The right knee of a humanoid is turned by a drive higher in the thigh, through a crank and a link; this is the crank. Levels start at the drive's output face. The output has a 30 mm spigot 2 mm high, six M5 threads on a 44 mm circle, and two 6 mm dowels that stand out 7 mm on that circle, in line with the crank pin. A needle bearing for a 20 mm journal begins at 61 mm and is 16 mm wide. The link is 20 mm thick, centred at 30 mm, with an eye 28 mm across on a 16 mm pin, 38 mm from the axis. Seen from the drive with the pin up, it stays to the right of the line from axis to pin over the whole travel, at 15 to 165° to it. The drive's peak is 180 N m, and the link then carries up to 18.6 kN. We build 300 a year.

At 18.6 kN an overhung pin would tilt the drive's bearing, so the crank is a fork that runs through to the second bearing. Each cheek takes half the load: 9,300 / (16 × 19.5) = 30 MPa under the pin. That suits 7075, milled from the solid.

The slot is 21 mm wide for the 20 mm link. The link always stays on one side, so the other side can be bridged, and this bridge ties the cheeks together. It also makes the part handed: turned round, the bridge would stand in the link's way.

Six M5 screws hold it to the drive. Their heads sit on a 7 mm floor, at the bottom of 9.5 mm bores that run in from the far end. The hub's radius of 28.5 mm leaves 1.7 mm outside those bores. A hardened 20 mm pin, pressed 16 mm into the far cheek, is the journal for the needles, which aluminium could not be.

CAD program (FreeCAD, mm):

```python
"""Knee crank right."""

import math
import FreeCAD as App
import Part
from FreeCAD import Vector

Z = Vector(0, 0, 1)
CLEARANCE = {2: 2.4, 2.5: 2.9, 3: 3.4, 4: 4.5, 5: 5.5, 6: 6.6, 8: 9}
COUNTERBORE = {2: 4.4, 2.5: 5.2, 3: 6.2, 4: 7.8, 5: 9.5, 6: 11}
LEAD_IN = 0.5
SEAT = 0.02
DOWEL_PLAY = 0.02


def ring(d, count, start=0, about=(0, 0)):
    """Points on a pitch circle."""
    return [(about[0] + d / 2 * math.cos(a), about[1] + d / 2 * math.sin(a)) for a in (math.radians(start + 360 * k / count) for k in range(count))]


KNEE = dict(out=10, spigot=30, link_m=5, link_pcd=44, dowel=(6, 14))
PLATE = 8
THIGH_Y, THIGH_BOSS = (37, 47), 32
KNEE_FACE = THIGH_BOSS + PLATE
CRANK_R = 38
KNEE_PIN = 16
LINK_EYE = 14
LINK_SLOT = 10.5
NEEDLES = (20, 28, 16)
CRANK_FACE, CRANK_BOSS = KNEE_FACE - KNEE["out"], NEEDLES[2] - THIGH_Y[1]  # the crank spans from the drive's flange to the needle bearing
CRANK_LENGTH, CRANK_STUB, CRANK_FLOOR = CRANK_FACE - CRANK_BOSS - 0.5, 32, 7


def wrap(r0, v1, r1):
    """A flat face inside a band laid round two circles, one at the origin and one at (0, v1)."""
    a = math.asin((r0 - r1) / v1)

    def at(v, r, t):
        return Vector(r * math.cos(t), v + r * math.sin(t), 0)

    first, last = at(0, r0, math.pi - a), at(0, r0, a)
    eye_first, eye_last = at(v1, r1, a), at(v1, r1, math.pi - a)
    return Part.Face(Part.Wire([
        Part.Arc(first, Vector(0, -r0, 0), last).toShape(),
        Part.LineSegment(last, eye_first).toShape(),
        Part.Arc(eye_first, Vector(0, v1 + r1, 0), eye_last).toShape(),
        Part.LineSegment(eye_last, first).toShape(),
    ]))


def drill(way, level, points, *steps):
    """Holes that enter at a level and run along way; each step is (diameter, depth)."""
    return [Part.makeCylinder(d / 2, depth, Vector(u, v, level), way) for u, v in points for d, depth in steps]


def clear(way, level, points, m, depth, sunk):
    """Clearance holes for screws, counterbored where the heads are sunk."""
    return drill(way, level, points, (CLEARANCE[m], depth), (COUNTERBORE[m], sunk))


def dowel_holes(way, level, points, dowel, depth):
    """Reamed holes that slip over them."""
    return drill(way, level, points, (dowel[0] + DOWEL_PLAY, depth))


def seat(mouth, floor, d):
    """A bore for a bearing or a pilot, with a lead-in at its mouth."""
    profile = [(0, mouth), (d / 2 + LEAD_IN, mouth), (d / 2, mouth + math.copysign(LEAD_IN, floor - mouth)), (d / 2, floor), (0, floor), (0, mouth)]
    face = Part.Face(Part.makePolygon([Vector(r, 0, z) for r, z in profile]))
    return face.revolve(Vector(0, 0, 0), Z, 360)


def make_knee_crank():
    """Two cheeks, bridged behind the link. This is the left knee's, on z = 0 with its pin toward +y; the last line mirrors it for the right knee, which turns the pin toward -y. A stub in its far end runs in the needle bearing."""
    slot = CRANK_FACE - LINK_SLOT
    crank = wrap(28.5, CRANK_R, LINK_EYE).extrude(Vector(0, 0, CRANK_LENGTH))
    crank = crank.cut(Part.makeBox(44, 100, 2 * LINK_SLOT, Vector(-4, -40, slot)))
    crank = crank.cut(Part.makeBox(80, 45, 2 * LINK_SLOT, Vector(-40, 15, slot)))
    crank = crank.cut(seat(0, 4, KNEE["spigot"]))
    crank = crank.cut(clear(-Z, CRANK_LENGTH, ring(KNEE["link_pcd"], 6), KNEE["link_m"], CRANK_LENGTH, CRANK_LENGTH - CRANK_FLOOR))
    crank = crank.cut(dowel_holes(Z, 0, ring(KNEE["link_pcd"], 2, 90), KNEE["dowel"], KNEE["dowel"][1] / 2 + 1))
    crank = crank.cut(drill(Z, 0, [(0, CRANK_R)], (KNEE_PIN - SEAT, CRANK_LENGTH)))
    crank = crank.cut(seat(CRANK_LENGTH, CRANK_LENGTH - CRANK_STUB / 2, NEEDLES[0] - SEAT))
    return crank.removeSplitter()


result = make_knee_crank().mirror(Vector(0, 0, 0), Vector(0, 1, 0))
Part.show(result)
```
